We need the case for the two-stage drive at the left end of a robot's sweeping roller. x runs from the roller's axis to the motor's, z outboard from the roller housing's end face.

- Roller gear: 20.4 across, z 3.2 to 8.1, in a bush 12 x 15 x 5 centred at z 0.5. The roller's end turns at z -3.5. The housing's opening here is an arch 18.4 across, open at the robot's underside.
- Middle gear: 30.7 across, z 3.2 to 12.1, on a 2 x 12 pin at x 15.6. Its inner end is recessed 5.6 across up to z 4.2.
- Motor: at x 33.6, inboard, face at z 0, pilot 6.4, two M2.5 holes 17 apart. Its pinion, 7.3 across, goes on from outboard once the motor is screwed down.
- Housing bosses for 2.2 mm screws: (9.9, -21.1) and (22.9, 18.6).
- The chassis's opening ends at z 15; a cover must fit too.

The drive is built and greased aside. A jam gives 0.15 N m at the roller. Volume is 200,000 a year, in dust and hair.

An ABS tray, 12.4 deep, is moulded to draw along the shafts and leaves 2.6 mm for the cover. Its outline wraps circles of radius 12.3, 17.7 and 13 round the three shafts. With 1.5 mm walls that keeps at least 0.5 mm round both gears.

The bush is pressed into a bore of 14.92, in a boss 18.2 across that fits the housing's arch, which sets the case on the roller's axis from above and from both sides. Downward only the long screws hold it, with 0.1 mm of play round them. The boss ends at z -2.9, 0.6 clear of the turning roller. A tapered mouth guides the bush in.

The pin stands in a 5 mm boss that rises to z 4, into the middle gear's recess, which lengthens its hold. The motor bears on the 1.6 mm floor, located by its pilot.

Two lugs are drilled through, so long screws clamp cover, case and housing together. A third has a pilot hole of its own and keeps the greased drive shut until then.

The model, in CadQuery:

```python
"""Roller gear case. x runs from the roller to its motor, z outboard."""

import math
import cadquery as cq

THIN = 1.6
DRAFT = 0.6
SIDES = (1, -1)  # toward +y, toward -y
PILOT_S = 1.75
CLEAR_S = 2.4
PINION = (0.5, 12, 0.3)
ROLLER_FIRST, ROLLER_PINION, ROLLER_LAST = (0.5, 60, -0.3), (0.6, 20, 0), (0.6, 32, 0)
CASE_H = 12.4
GEAR_PIN = 2
PIN_HIGH = 1.6
MOTOR_PILOT = 6.4
MOTOR_HOLES = 17


def centres(a, b):
    return a[0] * (a[1] + b[1]) / 2


def polar(r, angle, about=(0, 0)):
    return about[0] + r * math.cos(math.radians(angle)), about[1] + r * math.sin(math.radians(angle))


ARM_R = 13
EAR_D = 5.4
TRAIN_MID = centres(ROLLER_PINION, ROLLER_LAST)
TRAIN_L = TRAIN_MID + centres(PINION, ROLLER_FIRST)
TRAIN_SCREWS = [(9.9, -21.1), (22.9, 18.6), (28.8, -15.9)]  # the first two go on into the housing


def level(z):
    return cq.Workplane("XY", origin=(0, 0, z))


def belt(z, *circles):
    """The outline at height z of a belt round circles (x, y, radius), counter-clockwise."""
    pairs = list(zip(circles, circles[1:] + circles[:1]))
    out = [math.degrees(math.atan2(b[1] - a[1], b[0] - a[0]) - math.acos((a[2] - b[2]) / math.dist(a[:2], b[:2]))) for a, b in pairs]
    wire = level(z).moveTo(*polar(circles[0][2], out[0], circles[0]))
    for (a, b), start, end in zip(pairs, out, out[1:] + out[:1]):
        turn = (end - start) % 360
        wire = wire.lineTo(*polar(b[2], start, b))
        wire = wire.threePointArc(polar(b[2], start + turn / 2, b), polar(b[2], start + turn, b))
    return wire.close()


def train_outline(z, more=0):
    return belt(z, (0, 0, 12.3 + more), (TRAIN_MID, -0.01, 17.7 + more), (TRAIN_L, 0, ARM_R + more), (TRAIN_MID, 0.01, 17.7 + more))


ROLLER_BUSH, IDLER_SEAT = (12, 15, 5), 4

# The roller's gear case with its screw lugs
case = train_outline(0).extrude(CASE_H, taper=DRAFT)
for x, y in TRAIN_SCREWS:
    case = case.union(belt(0, (x, y, EAR_D / 2), (x, y * 0.7, EAR_D / 2)).extrude(CASE_H, taper=DRAFT))
case = case.cut(train_outline(CASE_H, -1.5).extrude(THIN - CASE_H, taper=DRAFT))

# Roller bush and idler seats
case = (
    case.union(level(0).circle(18.2 / 2).extrude(3, taper=DRAFT))
    .union(level(0).circle(18.2 / 2).extrude(-2.9, taper=DRAFT))
    .cut(level(-2.9).circle((ROLLER_BUSH[0] + 1) / 2).extrude(2.9 + 3))
    .union(level(THIN).center(TRAIN_MID, 0).circle(5 / 2).extrude(IDLER_SEAT - THIN))
    .cut(level(-2).circle((ROLLER_BUSH[1] - 0.08) / 2).extrude(2 + 3))
    .cut(level(3).circle((ROLLER_BUSH[1] + 0.5) / 2).extrude(0.4 - 3, taper=7))  # lead-in
)

# Pilot and screw holes for a 370 motor
case = case.cut(level(-1).center(TRAIN_L, 0).circle((MOTOR_PILOT + 0.1) / 2).extrude(1 + THIN)).cut(
    level(-1).pushPoints([(TRAIN_L, s * MOTOR_HOLES / 2) for s in SIDES]).circle(2.7 / 2).extrude(1 + THIN)
)

# Gear pin and case screws
case = (
    case.cut(level(PIN_HIGH).center(TRAIN_MID, 0).circle((GEAR_PIN - 0.02) / 2).extrude(IDLER_SEAT - PIN_HIGH))
    .cut(level(0).pushPoints(TRAIN_SCREWS[:2]).circle(CLEAR_S / 2).extrude(CASE_H, taper=-DRAFT))
    .cut(level(CASE_H).pushPoints(TRAIN_SCREWS[2:]).circle(PILOT_S / 2).extrude(1.2 - CASE_H, taper=DRAFT))
)

result = case
```
